- Upper case of a vortex mixer. It keeps spills off mains parts and takes 60 N when the machine is lifted.
- Datum: bench z 0, centre line x 0, y forward; mm.
- Tub: outline 130 wide, y −86 to 79; seam z 20.5 at y −25, 56.5 behind, 30.5 in front; lip 2 high, 1.6 in from the skin. Sockets 6.5 across at z 41, (±40,−67), (±36.5,52.5); 2.9 screws rise 7.5 further.
- Neck at (0,−31), 24.4 across, orbits at 1.5 radius; the dish above dips to z 140.
- Rubber boot round the neck: outer cuff 48 bore, z 129.5 to 133.5.
- Keyed controls at y 65, z 71, tilted 30° from upright: rocker x −20 (hole 20, panel up to 2.5), potentiometer x 20 (M7 bush, 300°).
- Circuit board: screws at (±22.5,8.5), (3.5,35.5), z 116.
- Link pivot reaches x 46, z 127.
- Air inside 85 °C; ethanol outside. 10,000 yearly.

The roof has to let a moving neck through and still keep liquid out. Its opening is 32.5 mm, which leaves (32.5 − 24.4)/2 − 1.5 = 2.5 mm round the orbiting neck. The roof is hollowed towards it, so most of a spill runs into the boot, whose cuff is tied on a 48 mm rim under the roof. There are no vents.

Flame-retardant ABS suits the mains parts inside; heat and ethanol are to be tested. The walls are 3 mm, and the sides lean 7.5° to draw freely. One level slide forms the panel's holes. As the panel is tilted, the holes are let out downward by 1.2 and 1.8 mm, hidden under the rocker's rim and the potentiometer's nut. Round the rocker the wall is thinned to 2 mm for its snaps.

Four posts reach down to the tub's sockets, webbed to the corners. They are oval, 6.2 × 5 mm at the foot, which lessens sink marks but does not prevent them: with 0.5° of draft the rear posts grow to about 7.9 × 6.7 mm at the roof, over twice its wall. The mould is to give the cover's outside a spark-eroded texture, to mask the marks.

The model, in CadQuery:

```python
"""Cover."""

import math
import cadquery as cq

REAR = [(0, -86), (22, -85), (42, -82.5), (55, -77.5), (62, -70), (64.5, -58), (64, -42), (64, -25), (65, -8), (63, 9)]
FRONT = [(59.5, 26), (55.5, 42), (50.5, 58), (45.5, 68), (37, 74), (22, 77.5), (0, 79)]
NOSE = [(57.5, 25), (47.5, 41), (28, 54.5), (0, 58.5)]  # the tower's round front
CONSOLE_ROOT = [(63.5, 2)]  # where the console grows out of the tower
WALL = 3
SEAM_REAR, SEAM_LOW, SEAM_FRONT = (-81, 56.5), (-25, 20.5), (74, 30.5)  # y, z
COVER_LEAN = (7.5, 4, 4)
TOP_Y, TOP_Z, TOP_FALL, TOP_R = -60, 142.5, 11, 13  # the roof's crest, and how far it falls to TOP_END
TOP_END = 45
DISH_DEPTH, DISH_R, OPENING_D = 5.5, 27, 32.5
PANEL_FOOT, PANEL_LEAN = (76.5, 51), 30  # y, z; from upright
LEDGE_Z, LEDGE_FALL, SHOULDER_R, CONSOLE_R = 121, 10, 27, 3
LIP_H, LIP_PLAY = 2, 0.25
CASE_SCREWS = [(s * x, y) for x, y in ((40, -67), (36.5, 52.5)) for s in (-1, 1)]
CASE_JOINT, CASE_POST, SOCKET_H, WEB_T = 41, (6.2, 5), 2, 1.2  # the cover's posts, oval against sinking, stand in sockets on the tub's bosses
PILOT_D = 2.3
PILOT_L = 22
BOSS_D = 6
CONTROL_Z, CONTROL_X = 71, 20  # half the spacing across the panel
ROCKER_D = 24
ROCKER_HOLE = 20
ROCKER_PANEL = 2
ROCKER_KEY = (2, 0.9)  # width and height of the rib that keys it in the panel
POT_BUSH = 7
POT_TURN = 300
POT_KEY = 7.8
TICKS = 11
KNOB_D = 13
BOARD_AT = (0, 22, 116)
BOARD_HOLES = [(-22.5, -13.5), (22.5, -13.5), (-3.5, 13.5)]
AXIS_Y = -31
RIM_D = 48
RIM_WALL = 1.8
RIM_BOTTOM = 129.5


def tan(degrees):
    return math.tan(math.radians(degrees))


def panel_y(z):
    return PANEL_FOOT[0] - (z - PANEL_FOOT[1]) * tan(PANEL_LEAN)


def seam_z(y):
    """The seam sweeps up from its lowest place to the rear and to the front."""
    end_y, end_z = SEAM_REAR if y < SEAM_LOW[0] else SEAM_FRONT
    way = min((y - SEAM_LOW[0]) / (end_y - SEAM_LOW[0]), 1)
    return SEAM_LOW[1] + (end_z - SEAM_LOW[1]) * math.sin(way * math.pi / 2) ** 2


def roof_z(x, y):
    """The roof falls to the front in an arch, and is dished round the head."""
    arch = TOP_Z - TOP_FALL * ((y - TOP_Y) / (TOP_END - TOP_Y)) ** 2
    return arch - DISH_DEPTH * math.exp(-(x**2 + (y - AXIS_Y) ** 2) / DISH_R**2)


def panel_seat(x):
    return cq.Plane((x, panel_y(CONTROL_Z), CONTROL_Z), (-1, 0, 0), (0, 1, tan(PANEL_LEAN)))


KNOB_SEAT, ROCKER_SEAT = panel_seat(CONTROL_X), panel_seat(-CONTROL_X)


def on_shaft(z):
    return cq.Vector(0, AXIS_Y, z)


def section(half, z, lean, inset):
    """An outline at height z: it leans from the seam by the draft, and lies inset inside the skin."""
    side, rear, front = (tan(a) for a in lean)
    width = max(x for x, y in REAR)
    points = []
    for x, y in half:
        rise = z - seam_z(y)
        points.append(cq.Vector(x * (1 - side * rise / width), y * (1 - rise * (rear / -REAR[0][1] if y < 0 else front / half[-1][1])), z))
    steps = [0.0]
    for a, b in zip(half, half[1:]):
        steps.append(steps[-1] + math.dist(a, b))
    ends = [cq.Vector(0, 1, 0) if half[0][0] else cq.Vector(1, 0, 0), cq.Vector(-1, 0, 0)]
    skin = cq.Edge.makeSpline(points, ends, parameters=steps, scale=False)
    tangents = [skin.tangentAt(step, mode="parameter") for step in steps]
    points = [p + cq.Vector(-t.y, t.x, 0) * inset for p, t in zip(points, tangents)]
    right = cq.Edge.makeSpline(points, ends, parameters=steps, scale=False)
    back = [cq.Edge.makeLine(points[0], cq.Vector(-points[0].x, points[0].y, z))] if half[0][0] else []
    return cq.Wire.assembleEdges([right, right.mirror("YZ"), *back])


def drafted(half, z0, z1, lean, inset=0):
    return cq.Workplane(obj=cq.Solid.makeLoft([section(half, z, lean, inset) for z in (z0, z1)], True))


def under_seam(lift=0):
    """All that lies below the seam, or below a line so much higher."""
    return (
        cq.Workplane("YZ")
        .spline([(y, seam_z(y) + lift) for y in range(-140, 141, 7)])
        .lineTo(140, -60 + lift)
        .lineTo(-140, -60 + lift)
        .close()
        .extrude(130 + lift, both=True)
    )


def cover_body(inset):
    """Tower and console as one solid, inset inside the skin."""
    roof = cq.Face.makeSplineApprox(
        [[cq.Vector(x, y, roof_z(x, y) - inset) for x in range(-72, 73, 8)] for y in range(-95, 74, 8)], tol=0.02
    )
    tower = (
        drafted(REAR + NOSE, 15 - inset, 150, COVER_LEAN, inset)
        .cut(cq.Solid.extrudeLinear(roof, cq.Vector(0, 0, 50)))
        .faces(">Z")
        .edges()
        .fillet(TOP_R - inset)
    )

    corner_z = (LEDGE_Z - panel_y(0) * tan(LEDGE_FALL)) / (1 - tan(PANEL_LEAN) * tan(LEDGE_FALL))
    profile = (
        cq.Workplane("YZ", origin=(-80, 0, 0))
        .polyline([(-20, 0), (panel_y(0), 0), (panel_y(corner_z), corner_z), (-20, LEDGE_Z + 20 * tan(LEDGE_FALL))])
        .close()
    )
    if inset:
        profile = profile.offset2D(-inset)
    shoulder = cq.selectors.NearestToPointSelector((0, panel_y(corner_z), corner_z))
    profile = profile.extrude(160).edges(shoulder).fillet(SHOULDER_R - inset)
    console = drafted(CONSOLE_ROOT + REAR[-1:] + FRONT, 16 - inset, 150, COVER_LEAN, inset).intersect(profile)
    if not inset:
        # the edges along both sides of the panel, the shoulder and the ledge
        console = (
            console.edges()
            .filter(lambda e: e.Center().z > 40 and e.Center().y > 4 and abs(e.Center().x) > 1)
            .fillet(CONSOLE_R)
        )
    return tower.union(console)


def pilot(at):
    """The hole of a thread-forming screw, upward from a place."""
    return cq.Solid.makeCone(PILOT_D / 2, PILOT_D / 2 - PILOT_L * tan(0.5), PILOT_L, cq.Vector(at))


def cover_posts():
    """What hangs from the roof: four posts webbed to the corners, the board's bosses and the boot's rim."""
    posts = cq.Workplane()
    for x, y in CASE_SCREWS:
        outward = (x, y if y < 0 else y / 4, 0)
        foot = max(seam_z(1.15 * y) + 2 * LIP_H, CASE_JOINT + SOCKET_H) + 1
        post = (
            cq.Workplane(cq.Plane((x, y, CASE_JOINT), outward, (0, 0, 1)))
            .slot2D(*CASE_POST)
            .extrude(TOP_Z - CASE_JOINT, taper=-0.5)
        )
        web = (
            cq.Workplane(cq.Plane((x, y, foot), outward, (0, 0, 1)))
            .center(CASE_POST[0] / 2 + 9.5, 0)
            .rect(20, WEB_T)
            .extrude(TOP_Z - foot, taper=-0.5)
        )
        posts = posts.union(post).union(web)
    for x, y in CASE_SCREWS:
        posts = posts.cut(pilot((x, y, CASE_JOINT)))
    for x, y in BOARD_HOLES:
        at = (BOARD_AT[0] - x, BOARD_AT[1] + y, BOARD_AT[2])  # the board hangs face down
        posts = posts.union(cq.Solid.makeCone(BOSS_D / 2, BOSS_D / 2 + 0.2, PILOT_L, cq.Vector(at))).cut(pilot(at))
    rim = cq.Solid.makeCone(RIM_D / 2, RIM_D / 2 + 0.12, 12, on_shaft(RIM_BOTTOM))
    bore = cq.Solid.makeCone(RIM_D / 2 - RIM_WALL, RIM_D / 2 - RIM_WALL - 0.12, 12, on_shaft(RIM_BOTTOM))
    return posts.union(rim).cut(bore)


def slide(outlines, way):
    """Outlines drawn out along a way that need not be square to them."""
    return outlines.newObject(
        [cq.Solid.extrudeLinear(cq.Face.makeFromWires(wire), cq.Vector(way)) for wire in outlines.vals()]
    )


def cover_hollow():
    """The room in the cover and below its rim, with the rebate for the tub's lip and the seats of the controls."""
    rebate = drafted(REAR + FRONT, 10, 70, COVER_LEAN, WALL / 2 - LIP_PLAY / 2).intersect(under_seam(LIP_H + LIP_PLAY))
    # thinned for the rocker's snaps
    thinned = cq.Workplane(ROCKER_SEAT).workplane(offset=-ROCKER_PANEL).circle(ROCKER_D / 2 + 2)
    # pocket for the potentiometer's tab
    pocket = cq.Workplane(KNOB_SEAT).workplane(offset=1.45 - WALL).center(0, 1.5 - POT_KEY).rect(2.8, 4.4)
    return (
        rebate.union(cover_body(WALL))
        .union(under_seam())
        .union(slide(thinned, (0, 0, -4)))
        .union(slide(pocket, (0, 0, -4)))
        .cut(cover_posts())
    )


def panel_cuts():
    """The two holes and the speed scale in the console's panel."""
    # The slide draws out level, so each hole is let out downward under its rim
    slant = math.cos(math.radians(PANEL_LEAN))
    cuts = cq.Workplane()
    for seat, d, depth in ((ROCKER_SEAT, ROCKER_HOLE, ROCKER_PANEL + 0.1), (KNOB_SEAT, POT_BUSH + 0.3, WALL + 0.1)):
        drop = depth * tan(PANEL_LEAN)
        hole = cq.Workplane(seat).center(0, -drop / 2).slot2D(drop + d, d, 90)
        cuts = cuts.union(slide(hole, (0, -(1 + depth / slant), 0)))
    keyway = cq.Workplane(ROCKER_SEAT).center(0, ROCKER_HOLE / 2).rect(ROCKER_KEY[0] + 0.1, 2 * ROCKER_KEY[1])
    cuts = cuts.union(slide(keyway, (0, -(1 + (ROCKER_PANEL + 0.1) / slant), 0)))
    ticks = cq.Workplane(KNOB_SEAT).polarArray(KNOB_D / 2 + 4, 90 - POT_TURN / 2, POT_TURN, TICKS).rect(3.5, 0.8)
    cuts = cuts.union(slide(ticks, (0, -1.35, 0)))
    return cuts.translate((0, 1, 0))  # begun clear of the panel


def head_opening():
    return cq.Solid.makeCone(OPENING_D / 2 - 0.1, OPENING_D / 2 + 0.1, 20, on_shaft(TOP_Z - 15))


result = cover_body(0).cut(cover_hollow()).cut(panel_cuts()).cut(head_opening())
```
